Blocks of coated foam, 750 mm high, give a seabed station its lift. They are lowered from above on to a floor of titanium grade 2 tube and have to be held down against their own buoyancy. Each block has vertical holes of 24 mm right through it.

With the floor as datum, a 4 mm washer, 44 mm across, lies on the foam at 750 mm, and an M12 locknut 14.4 mm high goes on top. The worst-loaded fixing carries about 3 kN upward in sea water. The foam's height may vary by a few millimetres. We need 26 fixings a year, and the blocks must come off again.

The pull is small: 3 kN on an M12 thread of 84 mm² is 36 MPa. What counts is reaching through 750 mm of foam and fixing to the floor without a nut underneath. A plain 12 mm bar of titanium grade 2, welded upright on the tube, does that.

It is 773 mm long. Washer and nut take 18.4 of the 23 mm above the foam, so the nut is fully engaged with over 4 mm to spare. The thread is 33 mm long and starts 10 mm below the foam's top, so a slightly low block can still be clamped.

In its 24 mm hole the bar has 6 mm all round, which takes up errors in where it was welded. Both ends are faced and chamfered and the top is threaded in the collet, with no other machining.

The part in FreeCAD (millimetres):

```python
"""Float stud."""

import FreeCAD as App
import Part
from FreeCAD import Vector

FLOAT_HEIGHT = 750
STUD_PROUD = 23

length = FLOAT_HEIGHT + STUD_PROUD

foot = Part.makeCone(5.5, 6, 0.5)
shank = Part.makeCylinder(6, length - 1.5, Vector(0, 0, 0.5))
tip = Part.makeCone(6, 5, 1, Vector(0, 0, length - 1))

result = shank.multiFuse([foot, tip]).removeSplitter()
Part.show(result)
```
